Where a gripper's aluminium jaws touch wrapped cartons, they need a soft facing that grips without marking. The same piece goes on all four places, two on each jaw.

The tightest place is a flat on a bent bracket, 220 mm wide and 70 high; take its middle as datum. The other two are on a large flat plate. The jaw travels on for up to 54 mm past the cartons' nominal face, so thickness is not critical, but the two on the plate also stand between neighbouring rows, where only 10 mm of the 20 mm gap may be filled, and the plate takes 6 of that.

Each pad presses with up to 315 N, sometimes on only 65 cm² of carton. Dust, 5 to 40 °C, two shifts. 1,200 a year.

NBR sheet, 4 mm thick, fills exactly what the 6 mm jaw leaves of the 10. It grips film better than bare aluminium does. It is too firm to follow the steps between wrapped cartons: at 60 Shore A its modulus is about 4 N/mm², so the 0.048 N/mm² worked out below presses it in by only 0.05 mm. The cartons themselves must give at the steps.

The pad uses the bracket's whole flat, 220 x 70 mm, because area keeps the pressure down: 315 N on 65 cm² is 0.048 N/mm², gentle for a filled carton. The corners are rounded to 5 mm, since a sharp corner is where a glued pad starts to peel.

There are no holes. Screw heads would mark the cartons, so the pad is glued, and a worn one is peeled off and replaced. With 1,200 alike a year, a simple steel-rule die pays for itself, and one shape for all four places means one die.

CAD program (build123d, mm):

```python
"""Jaw pad."""

from build123d import *

PAD_W = 220
PAD_H = 70
PAD_T = 4
PAD_R = 5


def rounded(place, w, h, r):
    with BuildSketch(Plane(place)) as sketch:
        RectangleRounded(w, h, r)
    return sketch.sketch


with BuildPart() as pad:
    extrude(rounded(Location(), PAD_W, PAD_H, PAD_R), PAD_T)

result = pad.part
```
